Three drawers slide in a cabinet between steel posts, and each needs a runner on either side: 72 runners a year, ideally one part for both hands. Each is welded to a front and a rear post. The posts' faces are 180 mm apart, and from front to back the frame measures 716 mm.

A drawer is 174 mm wide, 125 mm high and 678 mm long. It weighs about 4.3 kg empty; allow 10 kg in it. Pulled out by 546 mm, it must not tip. Two of the three drawers must then stop: their back wall has to meet an M5 nut that hangs from above on each side, 230 mm in front of the frame's middle and 13 mm in from the post's face. Chips and some oil will get in.

One folded channel guides the drawer from below, beside and above. It is 2 mm DC01, laser cut, bent, welded to its posts and then powder-coated with the frame, with no rollers to clog with chips.

The channel is 716 mm long and 131 mm high outside, so 127 mm inside for the 125 mm drawer. Its 2 mm web leaves 1 mm at each side. The 20 mm lower lip carries the drawer. The upper lip keeps it from tipping: pulled out by 546 mm, the drawer has 132 mm left inside and its middle 207 mm outside, so the 140 N of drawer and load push its back end up with 140 × 207 / 132 = 220 N, shared by two runners.

The upper lip has 5.5 mm holes 230 mm to both sides of the middle, 13 mm from the web's back. No runner uses more than the front one, but with both the same part fits left and right.

The part in CadQuery (millimetres):

```python
"""Drawer runner, drawn lying on its web: z = 0 is the face against the posts, x runs along the drawer from the frame's middle, and +y is up in the cabinet, so that FRONT points down."""

import cadquery as cq

CAB_W = 720
SKIN = 2
BOX_H = 125
RUNNER_H, RUNNER_LIP = BOX_H + 2 + 2 * SKIN, 20
OUT_STOP = (230, 13)  # nuts under the runners' upper lips catch the back wall of a tool drawer
CLEAR = {3: 3.4, 4: 4.5, 5: 5.5, 6: 6.6, 8: 9, 10: 11, 12: 13.5}


def channel(length, width, t, height):
    """Sheet on z = 0 with both long sides folded up to the height, inside length x width, inner radius t."""
    half = width / 2
    return (
        cq.Workplane("YZ")
        .moveTo(-half, height)
        .lineTo(-half, 2 * t)
        .tangentArcPoint((2 * t, -2 * t))
        .lineTo(half - 2 * t, 0)
        .tangentArcPoint((2 * t, 2 * t))
        .lineTo(half, height)
        .lineTo(half - t, height)
        .lineTo(half - t, 2 * t)
        .tangentArcPoint((-t, -t))
        .lineTo(-half + 2 * t, t)
        .tangentArcPoint((-t, t))
        .lineTo(-half + t, height)
        .close()
        .extrude(length / 2, both=True)
    )


stop_holes = (
    cq.Workplane("XZ", origin=(0, RUNNER_H / 2, 0))
    .pushPoints([(s * OUT_STOP[0], OUT_STOP[1]) for s in (-1, 1)])
    .circle(CLEAR[5] / 2)
    .extrude(SKIN)
)

result = channel(CAB_W - 2 * SKIN, RUNNER_H, SKIN, RUNNER_LIP).cut(stop_holes)
```
